- Job: holds two syringe barrels by their flanges against a pump's holder while the plungers are drawn back.
- Datum: the holder's front face, the deck and the centre line.
- Holder: 114 mm wide, its upright edges chamfered by 0.5. An M4 thumb screw goes into each side, 12 behind the face and 22 up.
- Flanges: 1.5 to 6 mm thick, lying against the face. The user sets the gap by hand, without tools.
- Barrels: 8 to 30 mm, in 90° seats with roots 31 to each side and 14 up. They are laid in from above, and the plungers must pass.
- Also passing, 12 up: a 7.94 mm screw on centre and 6 mm rods 43 to each side.
- Load: 178 N away from the holder, normally 89 on each flange; with unequal flanges the thicker one takes it all.
- Splashes and 70% ethanol.
- Make 600 a year.

The load comes on the front, but the screws sit in the holder's sides. One strip of sheet bent to a U joins the two: 2.28 mm 304, which bends cold without cracking and stands ethanol. Laser and brake need no special tool for 600 a year.

- **Tabs:** 114.2 mm apart inside, so they slide over the holder with 0.1 mm to each side, and the screws in its sides pinch them tight.
- **Slots:** 4.5 by 10.7 mm. They let the gap run from 1.3 to 7.5 mm, which covers every flange with some to spare.
- **Seat notches:** 90°, open at the top, with flanks that meet at 15 mm, 1 above the seats' roots. They catch the flange and still pass any plunger up to the barrel's diameter less 1.4 mm.
- **Lower notches:** 8 mm wide for the rods and 11 for the screw, open below, so the bracket drops on from above.

Whether it stays straight with all 178 N on one flange is to be tested.

The pull runs along the slots, so only friction holds the bracket, and with all the load on one flange the nearer tab takes 178 × 88 / 114 = 137 N. A thumb screw with a 16 mm head, turned by hand to 0.35 N·m, presses with about 440 N and holds only some 130 N, at a friction of 0.15 on both faces of the tab, so the bracket could slip. The thumb screws' designer is therefore asked for M4 star knobs of 20 mm, with 10 mm of thread: at 0.5 N·m these press with about 625 N and hold about 190 N. They fit the same slots and the holder's threads, and clear the deck by 12 mm.

The model, in OpenSCAD:

```openscad
// Barrel bracket. x counts from the plate's outer face toward the holder, whose
// front face lies at PLATE + RIM_T, with the gap set for flanges of 3.5;
// y counts from the centre line and z from the deck.

$fn = 96;

CLEAR_M4 = 4.5;
BLOCK_HALF = 57;
AXIS_H = 12;
VEE_Y = 31;
ROD_Y = 43;
PLATE = 2.28;
PLATE_R = 2.3;
ROD_GAP = 8;
SCREW_GAP = 11;
GUARD_LOW = 3;
GUARD_H = 34;
GUARD_VEE = 15;
GUARD_VEE_R = 1.5;
TAB_H = 22;
TAB_W = 14;
TAB_L = 39;
TAB_PLAY = 0.1;
SIDE_KNOB_X = 12;
TAB_R = 3;
GUARD_OPEN = 4;
GUARD_SHUT = 2.2;
GUARD_HALF = BLOCK_HALF + TAB_PLAY + PLATE;
RIM_T = 3.5;
deep = GUARD_H - GUARD_VEE;
eps = 0.01;

// A rectangle between two x and two y.
module box(xs, ys) {
    translate([xs[0], ys[0]])
        square([xs[1] - xs[0], ys[1] - ys[0]]);
}

// A slot along x, given by the distance between its centres and its width.
module slot(length, width) {
    hull()
        for (x = [-length / 2, length / 2])
            translate([x, 0])
                circle(d = width);
}

module rounded_rectangle(size, radius) {
    offset(r = radius)
        square([size[0] - 2 * radius, size[1] - 2 * radius], center = true);
}

// Three notches from below, by which a bracket clears the rods and the screw.
module passages() {
    for (p = [[-ROD_Y, ROD_GAP], [0, SCREW_GAP], [ROD_Y, ROD_GAP]])
        translate([p[0], 0])
            rotate(90)
                slot(2 * AXIS_H, p[1]);
}

// The section of a U of sheet that opens toward +x, given by its outside.
module channel(xs, ys, radius, thickness) {
    length = xs[1] - xs[0];
    width = ys[1] - ys[0];
    intersection() {
        translate([xs[1], (ys[0] + ys[1]) / 2])
            difference() {
                rounded_rectangle([2 * length, width], radius + thickness);
                rounded_rectangle([2 * (length - thickness), width - 2 * thickness], radius);
            }
        box(xs, ys);
    }
}

// The side view of the tabs, with their free corners rounded.
module tab_side() {
    hull() {
        translate([-eps, TAB_H - TAB_W / 2])
            square([1, TAB_W]);
        for (s = [-1, 1])
            translate([TAB_L - TAB_R, TAB_H + s * (TAB_W / 2 - TAB_R)])
                circle(r = TAB_R);
    }
}

// A vee with a rounded root, running out past the top of the plate.
module vee() {
    top = deep + 2 * GUARD_VEE_R;
    offset(r = GUARD_VEE_R)
        offset(delta = -GUARD_VEE_R)
            polygon([[0, 0], [top, top], [-top, top]]);
}

difference() {
    union() {
        // the knobs spring these tabs onto the holder; drawn unsprung
        intersection() {
            translate([0, 0, TAB_H])
                linear_extrude(TAB_W + 2, center = true)
                    channel([0, TAB_L + eps], [-GUARD_HALF, GUARD_HALF], PLATE_R, PLATE);
            rotate([90, 0, 0])
                linear_extrude(2 * GUARD_HALF + 2, center = true)
                    tab_side();
        }
        rotate([90, 0, 90])
            linear_extrude(PLATE)
                box([PLATE + PLATE_R - GUARD_HALF, GUARD_HALF - PLATE - PLATE_R], [GUARD_LOW, GUARD_H]);
    }

    translate([-eps, 0, 0])
        rotate([90, 0, 90])
            linear_extrude(PLATE + 2 * eps) {
                // these pass the plungers and catch the flanges
                for (y = [-VEE_Y, VEE_Y])
                    translate([y, GUARD_VEE])
                        vee();
                passages();
            }

    // slots under the knobs
    translate([PLATE + RIM_T + SIDE_KNOB_X + (GUARD_OPEN - GUARD_SHUT) / 2, 0, TAB_H])
        rotate([90, 0, 0])
            linear_extrude(2 * (GUARD_HALF + eps), center = true)
                slot(GUARD_OPEN + GUARD_SHUT, CLEAR_M4);
}
```
